This part is the moving seal of a 10 ml syringe. It rides on a plunger, holds 300 kPa and 88 kPa of vacuum, and slides below 12 N on an oiled bore.

Datum: the plunger's 15.2 mm backing face, forward positive. Ahead come an 8.4 mm neck, then two 11 mm discs, at 1.9 to 3.2 mm and 4.5 to 5.8 mm, the front one chamfered by 0.6 mm. The seal stays on under a 25 N pull, without end float.

The bore is 15.62 mm at zero, 15.98 mm at 10 ml and 16.10 mm farther back, ±0.07 mm. When empty, the zero line is at 5.8 mm. The barrel's end cone leans 25 degrees from square and would meet a 15.8 mm circle there; leave little liquid. The front sealing edge gives the reading. It touches aqueous drugs. We make 50 million a year.

A seal that follows a widening bore and snaps over a rigid head has to be soft, so it is compression moulded in synthetic polyisoprene.

Two ribs of 16.7 mm sit over the head's two discs, which back them. They are 6.9% over the bore at zero and 4.5% at 10 ml. At the worst limits there, 16.55 mm in 16.05 mm, half a millimetre of interference is left. Between the ribs the body drops to 14.3 mm, clear of the bore.

The nose follows the barrel's 25 degree cone, to leave little room for liquid. The socket is 3.3 mm long for a 3.9 mm head, which takes up all end float. An 8.4 mm lip with a 0.9 mm lead-in stretches by 31% over the head and closes on the neck; its hold at 25 N is to be tested. The mould parts at the square rear edge, which keeps flash off the ribs.

The part in OpenSCAD (millimetres):

```openscad
// Stopper: along X, from the reading edge of its front rib back toward the plunger.
// The brief's datum, the plunger's backing face, is at x = 5.8; forward is -X.

$fn = 96;

BORE = 15.8;  // at the middle of the scale
CONE_ANGLE = 25;  // the barrel's end and the stopper's nose
SEAL_D = 16.7;  // free size, 7% over the bore at the zero line and 4% where it is 16.10 mm
SEAL_FILLET = 0.6;
SEAL_TOPPED = 0.03;  // each crest is topped to a narrow land
NOSE_R = 2;  // its blunt end
SEAL_PITCH = 2.8;
STOPPER_D = 14.3;
STOPPER_L = 5.8;
LIP_D = 8.4;
LIP_LEAD = 0.9;
SOCKET_FILLET = 0.3;
LIP_PRESS = 0.2;  // the head is longer than its socket, so it has no end float
ROOF_PRESS = 0.4;
SOFT_FILLET = 0.5;
HEAD_D = 11;
HEAD_L = 3.9;
HEAD_LEAD = 0.6;
NECK_L = 1.9;
R_BORE = BORE / 2;
SLOPE = tan(CONE_ANGLE);
eps = 0.01;

// Profile points are [radius, x]

// The point at radius r on the cone that meets the bore at x = 0
function on_cone(r) = [r, (r - R_BORE) * SLOPE];

// The stopper's front rib, before it is rounded
function rib_peak() =
    on_cone(SEAL_D / 2 + SEAL_TOPPED - SEAL_FILLET + SEAL_FILLET / sin(CONE_ANGLE));

function unit(v) = v / norm(v);

// Arc of radius r that rounds the corner p between its neighbours a and b
function fillet(a, p, b, r, steps = 24) =
    let (
        u = unit(a - p),
        v = unit(b - p),
        half = acos(u * v) / 2,
        centre = p + unit(u + v) * r / sin(half),
        start = p + u * r / tan(half) - centre,
        from = atan2(start[1], start[0]),
        sweep = (cross(u, v) < 0 ? 1 : -1) * (180 - 2 * half)
    )
    [for (i = [0 : steps])
        let (t = from + sweep * i / steps)
        centre + r * [cos(t), sin(t)]];

r_body = STOPPER_D / 2;
r_head = HEAD_D / 2;
r_lip = LIP_D / 2;
front = rib_peak();
rear = front + [0, SEAL_PITCH];
flank = (front[0] - r_body) * SLOPE;
lip = STOPPER_L - NECK_L - LIP_PRESS;
roof = STOPPER_L - NECK_L - HEAD_L + ROOF_PRESS;

// Nose, two sealing ribs and skirt
module body_section() {
    nose = on_cone(NOSE_R);
    skirt = [r_body, STOPPER_L];
    rear_foot = [r_body, rear[1] + flank];
    valley_rear = [r_body, rear[1] - flank];
    valley_front = [r_body, front[1] + flank];

    intersection() {
        polygon(concat(
            [[0, nose[1]], [0, STOPPER_L], skirt],
            fillet(skirt, rear_foot, rear, SOFT_FILLET),
            fillet(rear_foot, rear, valley_rear, SEAL_FILLET),
            fillet(rear, valley_rear, valley_front, SOFT_FILLET),
            fillet(valley_rear, valley_front, front, SOFT_FILLET),
            fillet(valley_front, front, nose, SEAL_FILLET),
            [nose]
        ));
        translate([0, -SEAL_D])
            square([SEAL_D / 2, 2 * SEAL_D]);
    }
}

// Socket for the plunger's head: a flat roof that the head backs, and a lip with a lead-in
module socket_section() {
    lead = [r_lip, STOPPER_L - LIP_LEAD];
    lip_inner = [r_lip, lip];
    lip_outer = [r_head, lip];
    roof_outer = [r_head, roof + HEAD_LEAD];

    polygon(concat(
        [[-eps, roof], [-eps, STOPPER_L + eps],
         [r_lip + LIP_LEAD + eps, STOPPER_L + eps], lead],
        fillet(lead, lip_inner, lip_outer, SOCKET_FILLET),
        fillet(lip_inner, lip_outer, roof_outer, SOCKET_FILLET),
        [roof_outer, [r_head - HEAD_LEAD, roof]]
    ));
}

module stopper() {
    rotate([0, 90, 0])
        rotate_extrude()
            difference() {
                body_section();
                socket_section();
            }
}

stopper();
```
